Two parallel beams form the top of a rolling gantry. Their left ends need a plate that ties them together and lets the mains lead in. Positions are from the middle of the frame's end, with + towards the rear.

- Beams: 40 mm wide and 80 mm high, centred at ±150 mm. Each end has two M8 threads, 20 mm above and below the middle.
- Mains lead: 9 mm, in an M20 cable gland. It comes up from the floor and goes on to a clip on the rear beam's inner face, at +130 mm.
- Protective earth: an M4 stud with its ring terminal and a toothed washer against each face of the plate, wired from a junction box on the front beam.
- The lead trails behind the gantry and gets tugged.
- Nothing may stand above or below the beams.
- Indoor use; two a year.

A flat plate does all of this, so it is laser-cut from 3 mm 5052 aluminium and anodised, with no folds. At 340 x 80 mm it covers both beam ends exactly, and 3 mm corner radii follow the profile.

Four 9 mm holes take the M8 screws. With two screws in each beam, one 40 mm above the other, the plate keeps the beams level with each other as well as holding them at their spacing. Seen from above, it is only 3 mm thick and bends easily, so it does little to keep the frame square; the leg frames bolted under the beams do that.

The gland's 20.5 mm hole is at +90 mm. That is on the rear side, close to the lead's clip, yet 40 mm from the beam, so its ring nut can be turned. A tug on the lead goes through the gland into the plate and the beams, and not into the terminals.

The earth stud's 4.5 mm hole is at −40 mm, towards the junction box and well clear of the gland. Anodising insulates, so the stud's toothed washers must bite through it into the metal.

The model, in CadQuery:

```python
"""Entry plate. z = 0 lies against the beams and y points up. x runs towards the front, so positions have the opposite sign to the text's: the gland (END_BUTTON_Y) is at x = -90, the earth stud at x = 40."""

import cadquery as cq

CLEAR = {4: 4.5, 8: 9}

CELL = 40
PROFILE_R = 3
BEAM_Y = 150
FRAME_D = 2 * BEAM_Y + CELL
END_T = 3
END_BUTTON_Y = -90
GLAND_HOLE = 20.5
ENTRY_BOND = 40

plate = (
    cq.Workplane("XY")
    .box(FRAME_D, 2 * CELL, END_T, centered=(True, True, False))
    .edges("|Z")
    .fillet(PROFILE_R)
    .faces(">Z")
    .workplane(origin=(0, 0, 0))
    .tag("front")
    .rarray(2 * BEAM_Y, CELL, 2, 2)
    .hole(CLEAR[8])
    .workplaneFromTagged("front")
    .pushPoints([(END_BUTTON_Y, 0)])
    .hole(GLAND_HOLE)
    .workplaneFromTagged("front")
    .pushPoints([(ENTRY_BOND, 0)])
    .hole(CLEAR[4])
)

result = plate
```
